- Front ring of an underwater lamp: it holds the glass on its seal and can be taken off to change it.
- Datum: the glass's front face, on the lamp's axis, with distances forward.
- Glass: 28.8 mm across. The reflector behind it is 22 mm wide at its mouth.
- Lamp body: internal thread M30 x 0.75 from 0 to 2.8 mm.
- The drone's nose surrounds the lamp from about 3 to 5 mm, with a hole 29.6 mm across. The lamp is fitted before the nose.
- The seal pushes the glass forward with an estimated 100 N; at depth the water takes over.
- Exposed to sea water, sand and knocks against hulls and rocks.
- 8,000 a year.

The ring is the part of the lamp that meets rocks, so it is bright 316 steel, which resists rust even where it is scratched. It is turned from thick tube, which wastes less metal than bar.

Its length of 5.5 mm brings it through the nose and level with the surround. The rear carries the M30 x 0.75 thread, with about 2 mm at full diameter. At 100 N that is roughly 1 MPa in shear. In front of the thread the ring drops to 29 mm and passes the nose's hole with 0.3 mm to spare all round.

The 24 mm bore is wider than the reflector's mouth, though it trims the widest rays, and leaves 2.4 mm of ring over the glass's edge. Four notches, 3 mm wide and 1.2 mm deep, take a pin spanner from the front. Steel in an aluminium body can start corrosion in the sea; thread lock fills the thread and also keeps it from shaking loose.

CAD program (CadQuery, mm):

```python
"""Lamp bezel. z = 0 on its front face and rises toward the glass, whose front face, the brief's datum, is at z = 5.5."""

import cadquery as cq

BEZEL_D = 30
BEZEL_BORE = 24
BEZEL_L = 5.5
LAMP_Z = (2.7, 21)

BEZEL_LAND, BEZEL_NOTCH = 29, (3, 1.2, 13)  # notches for a pin spanner: width, depth, radius of their inner end


def bezel_profiles():
    land, r, bore = BEZEL_LAND / 2, BEZEL_D / 2, BEZEL_BORE / 2
    return [(land - 0.4, 0), (land, 0.4), (land, LAMP_Z[0] - 0.2), (r, LAMP_Z[0] + 0.3), (r, BEZEL_L - 0.5), (land, BEZEL_L)], [(bore + 0.5, 0), (bore, 0.8), (bore, BEZEL_L)]


outside, inside = bezel_profiles()
bezel = cq.Workplane("XZ").polyline([*outside, *reversed(inside)]).close().revolve(360, (0, 0, 0), (0, 1, 0))

w, deep, inner = BEZEL_NOTCH
notches = cq.Workplane("XY").polarArray(inner + w, 0, 360, 4).slot2D(2 * w, w).extrude(deep)

result = bezel.cut(notches)
```
